Rain must stay out of the electronics bay under a drone's top hatch, which crews open by hand many times a week and one light bolt holds shut. The hatch closes into a flat recess 190 mm wide for its first 190 mm and tapering to 138 mm at its full length of 252 mm, with 8 mm corners and a ledge 7 mm wide all round; the hatch's 1 mm rim stands 0.8 mm inside the recess wall and stops 2 mm above the ledge. One seal is needed per aircraft, 100 a year, for -10 to 40 °C.

One light bolt closes the hatch, so the seal must be soft. Soft closed-cell EPDM foam sheet 3 mm thick is squeezed to the 2 mm that the closed hatch leaves, a third of its height. That takes up small errors in rim and ledge without much closing force. Open-cell foam would be softer still, but squeezed so little it soaks up rain and lets it through.

The ring is cut in one piece, because a butt joint is where water would enter. Its outer edge lies 0.3 mm inside the recess wall, so it drops in without buckling. It is 5.7 mm wide, which leaves 1 mm of ledge free at the inside and keeps the foam from hanging into the opening. The rim, 0.8 mm from the wall, lands fully on the foam. A flat ring needs no mould, and a torn one can be peeled out and replaced.

The part in CadQuery (millimetres):

```python
"""Hatch gasket."""

import cadquery as cq

HATCH_PLAN = [(95, 0), (95, -190), (69, -252)]
HATCH_R = 8
GASKET = 3


def hatch_plate(grow, thick):
    """A flat plate of the hatch plan with rounded corners."""
    return (
        cq.Workplane("XY")
        .polyline(HATCH_PLAN + [(-x, y) for x, y in HATCH_PLAN[::-1]])
        .close()
        .offset2D(grow)
        .extrude(thick / 2, both=True)
        .edges("|Z")
        .fillet(HATCH_R + grow)
    )


result = hatch_plate(-0.3, GASKET).cut(hatch_plate(-6, GASKET))
```
